- Holds a slide-out dust and water cassette in a robot's rear, and is pressed by one finger to free it.
- Datum: the pivot, a 2 mm pin, grooved at its middle, in 2.15 mm holes of two lugs 22.6 apart on the cassette's lid; distances rearward and up.
- The lid lies 4 below. The robot's roof is 2.9 above, with a pocket 17 wide and 2.6 deep whose rear edge is 28.2 behind.
- Return spring, 6 mm across: it stands on the lid 46 behind, 12 long when free and 9 when fitted, 0.8 N/mm.
- The finger's opening in the robot's rim is 51.6 wide; the rim ends 59 behind and 8 above, and the latch should sit flush.
- Seals push the cassette out with 9 N.
- It should catch by itself when the cassette is pushed in.
- Yearly: 100,000.

A rocking lever fits the flat space: pad at the rear, barb midway, pivot in front. ABS gives a good visible surface, and one moulding makes all of it.

The barb is 16 mm wide and stands 1.3 mm into the pocket. Its rear face is upright and carries 9 N / 21 mm² = 0.4 MPa. The load acts above the pivot, so it turns the latch further into its catch. The front face slopes, and rides under the roof when the cassette goes in.

The pad can sink until it meets the lid, 3.9 degrees. The barb then drops 1.9 mm and clears the roof by about 0.5. From the spring the finger feels roughly 2.4 N at first and 5 N at the bottom; friction at the loaded barb adds to this until it lets go.

A heel ahead of the pivot rests on the lid and holds the latch while the cassette is out. It can't keep the latch flush with the rim: the lever is 22 mm wide and 2 thick (14.7 mm⁴), and in ABS of 2300 MPa gives 3 × 2300 × 14.7 / 46³ = 1.0 N/mm at the spring, whose 2.4 N lifts the pad by 2.4 / (1.0 + 0.8) = 1.3 mm. So the lever has a stop on top, 0.9 mm high, which meets the robot's roof 34 behind the pivot, between the pocket and the finger's opening. The spring, 12 behind the stop, then lifts the pad by only 2.4 × 12² × 46 / (3 × 2300 × 14.7) = 0.16 mm. With the pin's play and the seals' push this comes to about 0.2 mm at the spring and 0.3 at the pad's rear end, which such mouldings vary by anyway. When the cassette goes in, the barb is under the roof first and holds the stop clear of its edge. The pad is 51 mm wide and hollow, with 2 mm walls to avoid sink marks, and has a peg for the spring. The barrel grips the pin, which turns in the lugs.

The model, in CadQuery:

```python
"""Latch. The origin lies on the floor under the robot's centre, +y is forward and +z up; the pivot is at y = -101, z = 69."""

import math
import cadquery as cq


def slope(angle):
    return math.tan(math.radians(angle))


SKIN = 2.6
THIN = 2.0
DRAFT = 0.5
THIN_ROUND = THIN / 2
SNUG = 0.02
R_REAR = 160
R_PLATE = 145
Z_SEAM = 63
Z_DECK = 74.5
Z_TOP = 77
Z_ROOF = Z_DECK - SKIN
R_CREASE = 155.3
GEAR_PIN = 2
Z_LID = Z_SEAM + THIN
LATCH_HALF, R_LATCH = 25.5, 137
Y_LATCH_PIN, Z_LATCH, LEVER_HALF, Y_BARB, Y_LATCH_SPRING, Z_LATCH_SEAT = -101, 69, 11, -129, -147, 74


def level(z):
    return cq.Workplane("XY", origin=(0, 0, z))


def block(x0, x1, y0, y1, z0, z1, taper=DRAFT):
    """A rectangle drawn at z0 and extruded to z1; it narrows by the taper on its way."""
    return level(z0).center((x0 + x1) / 2, (y0 + y1) / 2).rect(x1 - x0, y1 - y0).extrude(z1 - z0, taper=taper)


def latch_notch(play):
    return (
        cq.Sketch()
        .push([(0, -145)])
        .rect(2 * (LATCH_HALF + play), 50)
        .reset()
        .circle(R_LATCH - play, mode="s")
        .vertices(">Y")
        .fillet(2 + play)
    )


def latch_pad():
    """The part of the latch that a finger presses; it follows the rim."""
    ring = (
        cq.Workplane("YZ")
        .moveTo(R_LATCH, Z_LATCH)
        .lineTo(R_REAR - 0.1, Z_LATCH)
        .lineTo(159.85, 70.5)
        .threePointArc((158.7, 73.8), (155.8, 75.9))
        .lineTo(R_CREASE - 0.5, 76.7)
        .lineTo(153.6, 76.7)
        .lineTo(152.8, 76.2)
        .lineTo(R_PLATE + 0.8, 76.7)
        .lineTo(R_PLATE, Z_TOP + 0.2)
        .lineTo(R_LATCH + 0.6, Z_TOP + 0.2)
        .lineTo(R_LATCH + 0.1, Z_TOP - 0.3)
        .close()
        .revolve(360, (0, 0, 0), (0, 1, 0))
    )
    height = Z_TOP + 1 - Z_LATCH
    outline = (
        level(Z_LATCH)
        .placeSketch(
            latch_notch(0),
            latch_notch(-height * slope(DRAFT)).moved(cq.Location((0, 0, height))),
        )
        .loft(ruled=True)
    )
    return ring.intersect(outline)


def latch_room(i):
    """The room under the pad; its upper edges are rounded, so that it leaves no sharp corner in the piece."""
    room = (
        cq.Workplane("YZ")
        .moveTo(R_LATCH + i, Z_LATCH)
        .lineTo(R_REAR - 0.1 - i, Z_LATCH)
        .lineTo(157.8, 70.2)
        .threePointArc((156.9, 72.6), (154.6, 74))
        .lineTo(R_LATCH + 0.1 + i, Z_TOP + 0.2 - i)
        .close()
        .revolve(360, (0, 0, 0), (0, 1, 0))
        .intersect(block(i - LATCH_HALF, LATCH_HALF - i, -170, -120, Z_LATCH, Z_TOP + 1))
    )
    # The two shallow creases along the rim stay as they are
    return (
        room.edges()
        .filter(lambda e: e.Center().z > Z_LATCH + 1 and not (e.geomType() == "CIRCLE" and e.radius() > 150))
        .fillet(THIN_ROUND)
    )


plate = Z_LATCH + THIN
part = latch_pad()

# Lever with its barb, barrel and heel
part = part.union(block(-LEVER_HALF, LEVER_HALF, -R_LATCH - 1, Y_LATCH_PIN + 9, Z_LATCH, plate, 0))
part = part.union(
    cq.Workplane("YZ").center(Y_LATCH_PIN, Z_LATCH).circle(4.8 / 2).extrude(LEVER_HALF, both=True)
)
part = part.union(
    cq.Workplane("YZ")
    .polyline([(Y_BARB, plate), (Y_BARB, Z_ROOF + 1.3), (Y_BARB + 1, Z_ROOF + 1.3), (Y_BARB + 6.5, plate)])
    .close()
    .extrude(8, both=True)
)
# A stop that meets the robot's roof behind the barb's pocket, and holds the latch flush
part = part.union(block(-8, 8, 2 - R_LATCH, 4 - R_LATCH, plate, Z_ROOF))
part = part.union(block(-8, 8, Y_LATCH_PIN + 7, Y_LATCH_PIN + 8.8, Z_LATCH, Z_LID))

part = part.cut(latch_room(THIN))
part = part.cut(
    cq.Workplane("YZ").center(Y_LATCH_PIN, Z_LATCH).circle((GEAR_PIN - SNUG) / 2).extrude(20, both=True)
)

part = part.union(level(Z_LATCH_SEAT).center(0, Y_LATCH_SPRING).circle(7 / 2).extrude(1.6))
# A round boss, of that diameter at its tip
part = part.union(
    level(Z_LATCH_SEAT)
    .center(0, Y_LATCH_SPRING)
    .circle(4.2 / 2 + 1.5 * slope(DRAFT))
    .extrude(-1.5, taper=DRAFT)
)

result = part
```
